The adapter joins a pump's wet end to its bearing frame and carries the front foot. Stations run from the casing joint, negative towards the drive.

- Casing: eight tapped M10 holes on 238 mm, from 22.5°, for M10 × 20 screws. Rim flat outside 218 mm. It must be pushed off in service.
- Seal housing: 186 H7 recess, 5.5 deep; flange 217.5 mm; two tapped M6 holes on 198 mm at 45° and 225°. Its middle reaches −43, within 155 mm diameter. It pushes back with 41.6 kN, 62.3 at test.
- Frame: face at −56, 114.24 mm pilot, 4 long; four tapped M10 holes on 149.2 mm at 45°, screwed from the front.
- Base: 136 mm below the axis; two 3/8 in bolts at −73, 138 mm apart.

Seal leakage must drain, and fitters must see the seal. Painted plant duty, 1,500 a year.

The plate takes the housing's load inside the screw circle. With an 18 mm lever and 660 mm of net section, 9 mm thickness gives about 84 MPa at 41.6 kN. Notches reach an estimated 160 MPa, and 240 at test. Ductile iron, with a yield of 310, carries that.

A cored sand casting forms plate, rear ring and foot together. Four posts, 8 mm thick and 58° wide, join plate and ring and leave windows to the seal. Scallops in the plate's 164 mm opening let a socket reach the frame screws.

A turned spigot and a turned bore centre housing and frame. Two tapped M10 holes on 230 mm take casing screws as jacks; 20 mm screws through 9 mm of plate push the casing 11 mm off. An 8 mm hole through the bottom post drains leakage. The foot's sole is 168 mm wide, and its bolt holes are 10.5 mm.

CAD program (build123d, mm):

```python
"""Adapter. Of ductile iron, since its plate holds the seal housing in against the pressure."""

from math import cos, radians, sin, tan
from build123d import *

AXIS_H = 136
DRAFT = tan(radians(1.2))
EDGE = 0.5
BEVEL = 1
RIM_AF = 244
RIM_CORNER = 22
CASING_PCD, CASING_TAP = 238, (10, 1.5, 14, 17)  # the casing's tapped holes: diameter, pitch, thread depth, drilled depth; the jack holes share the diameter
HOUSING_PCD = 198
PLATE_T, PLATE_BORE, CLEARANCE_M10 = 9, 164, 11
SOCKET_D = 26  # scallops in the plate's bore let a socket reach the adapter's screws
SPIGOT_D, SPIGOT_L = 186, 5  # centres the seal housing
JACK_PCD, JACK_TURN, JACK_SINK = 230, 13, 11  # two of the casing's screws, turned in here, push the casing off
RING_FRONT, RING_BACK, RING_D = -46, -56, 198
POST_R, POST_T, POST_SPAN, POST_FILLET, RING_LUG_TURN = 97, 8, 58, 3, 119
PILOT_D = 114.3
PILOT_PCD = 149.2
DRAIN_X, DRAIN_D = -39, 8  # lets the seal's leakage out
FOOT_W, FOOT_L, FOOT_T, FOOT_CORNER, FOOT_HOLE, FOOT_HOLE_Y = 168, 46, 10, 12, 10.5, 69
FRONT_TOE = -47
FOOT_HOLE_BACK = 26
LEG_T = 9
FRONT_LEG_W = 106
CLEARANCE_M6 = 6.6
SLIP = 0.03
POST_ROOT_R = PLATE_BORE / 2 + 1 + POST_T
SOLE, FOOT_HOLE_L = -AXIS_H, FOOT_T + (FOOT_W / 2 - FOOT_HOLE_Y) * DRAFT


def polar(r, angle):
    return r * cos(radians(angle)), r * sin(radians(angle))


def bolt_circle(pcd, count=4):
    """Places that straddle the centre lines."""
    return [polar(pcd / 2, (k + 0.5) * 360 / count) for k in range(count)]


def opposite(pcd, angle):
    return [polar(pcd / 2, angle), polar(pcd / 2, angle + 180)]


def across(x):
    return Plane.YZ.offset(x)


def outline(points, plane=Plane.XY):
    """A face from corners (u, v) or (u, v, radius)."""
    with BuildSketch(plane) as face:
        Polygon(*[p[:2] for p in points], align=None)
        for u, v, radius in (p for p in points if len(p) == 3):
            fillet(face.vertices().sort_by_distance((u, v, 0))[0], radius)
    return face.sketch


def turned(points, degrees=360):
    """A solid of revolution about X from corners (x, r) or (x, r, radius)."""
    with BuildPart() as body:
        revolve(outline(points), Axis.X, degrees)
    return body.part


def ring(x0, x1, bore, outside, degrees=360):
    return turned([(x0, bore / 2), (x1, bore / 2), (x1, outside / 2), (x0, outside / 2)], degrees)


def countersink(d):
    """A 90 degree cone along +X."""
    return turned([(0, 0), (0, d / 2), (d / 2, 0)])


def through_hole(d, length, edge):
    """Along +X, chamfered at the mouth by this much and broken where it comes out."""
    r = d / 2
    return turned([(0, 0), (0, r + edge), (edge, r), (length - EDGE, r), (length + EDGE, r + 2 * EDGE), (length + EDGE, 0)])


def edges_at(part, x):
    return part.edges().filter_by(lambda e: all(abs((e @ t).X - x) < 1e-3 for t in (0, 0.5, 1)))


def octagon(x):
    with BuildSketch(across(x)) as rim:
        RegularPolygon(RIM_AF / 2, 8, major_radius=False, rotation=22.5)
        fillet(rim.vertices(), RIM_CORNER)
    return rim.sketch


def boss(d, start, end):
    """A drafted boss along +X."""
    return turned([(start, 0), (end, 0), (end, d / 2, 1.5), (start, d / 2 + (end - start) / 10)])


HOUSING_SCREWS, JACK_HOLES = opposite(HOUSING_PCD, 45), opposite(JACK_PCD, JACK_TURN)


def half_plan(front, length, width, z, corner):
    """Half of a level section of a foot, drafted from the parting at y = 0."""
    half, back = width / 2, front - length
    return outline([(back, 0), (front, 0), (front - half * DRAFT, half, corner), (back + half * DRAFT, half, corner)], Plane.XY.offset(z))


def foot(toe, width, top):
    """A sole plate that ends at x = toe, and a leg of this width that rises to the section top."""
    level = SOLE + FOOT_T
    with BuildPart() as casting:
        extrude(half_plan(toe, FOOT_L, FOOT_W, SOLE, FOOT_CORNER), 2 * FOOT_T, dir=(0, 0, 1))
        split(bisect_by=Plane((0, FOOT_W / 2, level), z_dir=(0, DRAFT, 1)), keep=Keep.BOTTOM)
        fillet(casting.faces().sort_by(Axis.Z)[-1].edges().filter_by(lambda e: e.center().Y > 1), 1.5)
        root = [half_plan(toe, LEG_T + flare, width + 2 * flare, level + dz, 3) for flare, dz in [(4, -2), (4, 1), (1, 3), (0, 7)]]
        loft([*root, half_plan(*top, 3)], ruled=True)
        mirror(about=Plane.XZ)
    return casting.part


def foot_holes(toe):
    with BuildPart() as holes:
        with Locations((toe - FOOT_HOLE_BACK, 0, SOLE)), GridLocations(0, 2 * FOOT_HOLE_Y, 1, 2):
            add(through_hole(FOOT_HOLE, FOOT_HOLE_L, EDGE), rotation=(0, -90, 0))
    return holes.part


def spigot(x, length, d):
    """The section of a spigot along +X for a bore of this size."""
    return [(x, d / 2 - SLIP), (x + length - 0.5, d / 2 - SLIP), (x + length, d / 2 - SLIP - 0.5)]


SPIGOT = spigot(0, SPIGOT_L, SPIGOT_D)
PILOT_BORE = [(RING_BACK, PILOT_D / 2 + 0.8), (RING_BACK + 0.8, PILOT_D / 2), (RING_FRONT, PILOT_D / 2)]


def plate_opening(x0, x1):
    with BuildPart() as opening:
        with BuildSketch(across(x0)):
            Circle(PLATE_BORE / 2)
            with Locations(*bolt_circle(PILOT_PCD)):
                Circle(SOCKET_D / 2)
        extrude(amount=x1 - x0)
    return opening.part


def adapter_body():
    with BuildPart() as body:
        extrude(octagon(-PLATE_T), PLATE_T)
        chamfer(edges_at(body, -PLATE_T) + edges_at(body, 0), BEVEL)
        post = turned([(RING_FRONT, POST_R - POST_T), (RING_FRONT, POST_R), (-PLATE_T, POST_ROOT_R), (-PLATE_T, POST_ROOT_R - POST_T)], POST_SPAN)
        post = post.fillet(3, post.edges().filter_by(GeomType.LINE).sort_by(SortBy.LENGTH)[-4:])
        for k in range(4):
            add(post, rotation=(90 * k - POST_SPAN / 2, 0, 0))
        fillet(edges_at(body, -PLATE_T).filter_by(lambda e: (e @ 0).length < POST_R), POST_FILLET)
        add(turned([(0, 0), *SPIGOT, (SPIGOT_L, 0)]))
        add(plate_opening(RING_FRONT, SPIGOT_L), mode=Mode.SUBTRACT)
        flange, lug = ring(RING_BACK, RING_FRONT, PILOT_D, RING_D), boss(28, RING_BACK, RING_FRONT - 3)
        add(flange.chamfer(BEVEL, None, flange.edges().sort_by(SortBy.LENGTH)[-2:]))
        add(Pos(0, *polar(RING_D / 2 - 11, RING_LUG_TURN)) * lug.chamfer(BEVEL, None, edges_at(lug, RING_BACK)))
        add(foot(FRONT_TOE, FRONT_LEG_W, (FRONT_TOE, LEG_T - 0.5, FRONT_LEG_W, -RING_D / 2 + 18)))
    return body.part


with BuildPart() as adapter:
    add(adapter_body())
    chamfer(adapter.faces().sort_by(Axis.Z)[0].edges(), EDGE)
    add(turned([(RING_BACK, 0), *PILOT_BORE, (RING_FRONT, 0)]), mode=Mode.SUBTRACT)
    for places, d in ((bolt_circle(CASING_PCD, 8), CLEARANCE_M10), (JACK_HOLES, CASING_TAP[0]), (HOUSING_SCREWS, CLEARANCE_M6)):
        with Locations(across(-PLATE_T / 2)), Locations(*places):
            Cylinder(d / 2, PLATE_T, mode=Mode.SUBTRACT)
    with Locations(*[(-PLATE_T, y, z) for y, z in JACK_HOLES]):
        add(countersink(JACK_SINK), mode=Mode.SUBTRACT)
    with Locations(across(RING_BACK)), Locations(*bolt_circle(PILOT_PCD)):
        Cylinder(CLEARANCE_M10 / 2, 2 * (RING_FRONT - RING_BACK), mode=Mode.SUBTRACT)
    with Locations((DRAIN_X, 0, -POST_R)):
        Cylinder(DRAIN_D / 2, 3 * PLATE_T, mode=Mode.SUBTRACT)
    add(foot_holes(FRONT_TOE), mode=Mode.SUBTRACT)

result = adapter.part
```
